- Carries a slewing ring on which a heavy cutting rail turns. Datum: the ring's axis, y to the left, z up.
- In front: a ring bed, 920 mm outside, 28 thick, and the ring's 24 M20 bolts on radius 420, put in from behind. The outer race's bolts, on radius 502, must be reached from behind as the ring turns.
- Behind: two webs at y ±560 to 585, and outboard of each web four cross ribs, from z −600 to 580.
- Two gearmotors behind, 635 from the axis, 16.4° to each side of straight down: pilot 200, flange 330, twelve M16 × 50 on radius 145 through a 25 mm flange, two 16 mm dowels on the same radius.
- A rotary union of 150 mm passes the middle, held by three 22 mm bushes on radius 115.
- Load: about 150 kNm of tilting moment; 165 kN at each pinion.
- 12 a year.

Ring and gearmotors must share one plate, because their distance sets the tooth mesh. I cut it from 31.75 mm S355. The M16 screws reach 25 mm into it, so they can be threaded straight into the plate.

The tilting moment loads the worst ring bolt with 4 × 150 / (24 × 0.84) = 30 kN, little for an M20.

The main field is 1400 mm wide and runs from z −620 to 580, so it overlaps webs and lower ribs for welding. A rounded lobe reaches down to z −799 round the two motors.

Pilot holes are 202 mm, with play. Two reamed dowel holes of 15.97 mm for each motor locate it instead. Two 50 mm holes on radius 502 let a socket reach the outer bolts one after another. The middle hole is 160 mm, so the union floats in its bushes.

The model, in CadQuery:

```python
"""Ring plate, drawn flat: x points left and y up, with the ring's axis at x = 0, y = 2990; z = 0 is the rear face, which carries the gearmotors, and +z points forward."""

import math
import cadquery as cq

T25 = 25.4
T32 = 31.75
CLEAR = {3: 3.4, 5: 5.5, 6: 6.6, 8: 9, 10: 11, 12: 13.5, 16: 17.5, 20: 22, 24: 25}
DOWEL = (16, 35)
DOWEL_PRESS = DOWEL[0] - 0.03
BOTH = (-1, 1)  # right side, left side


def ring_of(radius, count, start=0.0):
    return [(radius * math.cos(a), radius * math.sin(a)) for a in (math.radians(start + 360 * k / count) for k in range(count))]


def polar(radius, angle, x=0.0, y=0.0):
    return x + radius * math.cos(math.radians(angle)), y + radius * math.sin(math.radians(angle))


def ring_holes(inner, outer, count):
    """Bolts and dowels of a slewing ring's races, and the holes through which a socket reaches the outer bolts as the joint turns."""
    return dict(inner=ring_of(inner, count, 180 / count), outer=ring_of(outer, count, 180 / count), inner_dowels=ring_of(inner, 2, 90), outer_dowels=ring_of(outer, 2, 90), access=ring_of(outer, 2, 90))


MODULE = 10
PINION_TEETH = 17
BIG_TEETH = 110
BIG_RING = dict(teeth=BIG_TEETH, bore=385, race=462, bolt=20, **ring_holes(420, 502, 24))
PINION_R = MODULE * PINION_TEETH / 2
BIG_MESH = MODULE * BIG_TEETH / 2 + PINION_R
GEARMOTOR_PILOT, GEARMOTOR_BOLTS, GEARMOTOR_DOWELS, SOCKET_HOLE = 200, ring_of(145, 12, 15), ring_of(145, 2), 50
RAIL_UNION = dict(d=150, tail=225, foot=ring_of(150, 4, 45), top=ring_of(115, 3))
UNION_BUSH = (22, 40)
UNION_BUSH_SEAT = UNION_BUSH[0] - 0.03
CARRIAGE_TOP = 3570
GUSSET_ZS = (2390, 2915, 3095, CARRIAGE_TOP - T25)
RING_PLATE_HALF = 700
RAIL_Z = 2990
RAIL_PINION_ANGLE = 5 * 360 / BIG_TEETH  # five teeth to each side of the ring's lowest point


def panel(x0, x1, y0, y1):
    return cq.Workplane("XY").center((x0 + x1) / 2, (y0 + y1) / 2).rect(x1 - x0, y1 - y0).extrude(T32)


def moved(points, x, y, angle=0.0):
    c, s = math.cos(math.radians(angle)), math.sin(math.radians(angle))
    return [(x + u * c - v * s, y + u * s + v * c) for u, v in points]


def motor_seat(plate, x, y, angle=0.0):
    return (
        plate.pushPoints([(x, y)]).hole(GEARMOTOR_PILOT + 2)
        .pushPoints(moved(GEARMOTOR_BOLTS, x, y, angle)).hole(16)
    )


def gearmotor_seat(plate, x, y, angle=0.0):
    """Two dowels set the mesh: one places the gearmotor, the other clocks it in a slot of its flange. Pilot and bolts have room."""
    return motor_seat(plate, x, y, angle).pushPoints(moved(GEARMOTOR_DOWELS, x, y, angle)).hole(DOWEL_PRESS)


def rail_pinion_point(way):
    return polar(BIG_MESH, way * RAIL_PINION_ANGLE - 90, 0, RAIL_Z)


y, z = rail_pinion_point(1)
part = (
    panel(-RING_PLATE_HALF, RING_PLATE_HALF, GUSSET_ZS[0] - 20, CARRIAGE_TOP)
    .union(panel(-y - 190, y + 190, z - 190, RAIL_Z).edges("|Z").fillet(190))
    .faces(">Z").workplane(origin=(0, 0, T32))
    .pushPoints([(0, RAIL_Z)]).hole(RAIL_UNION["d"] + 10)
    .pushPoints(moved(RAIL_UNION["top"], 0, RAIL_Z, -90)).hole(UNION_BUSH_SEAT)
    .pushPoints(moved(BIG_RING["inner"], 0, RAIL_Z)).hole(CLEAR[20])
    .pushPoints(moved(BIG_RING["access"], 0, RAIL_Z, -45)).hole(SOCKET_HOLE)
)
for way in BOTH:
    part = gearmotor_seat(part, *rail_pinion_point(way), way * RAIL_PINION_ANGLE)

result = part
```
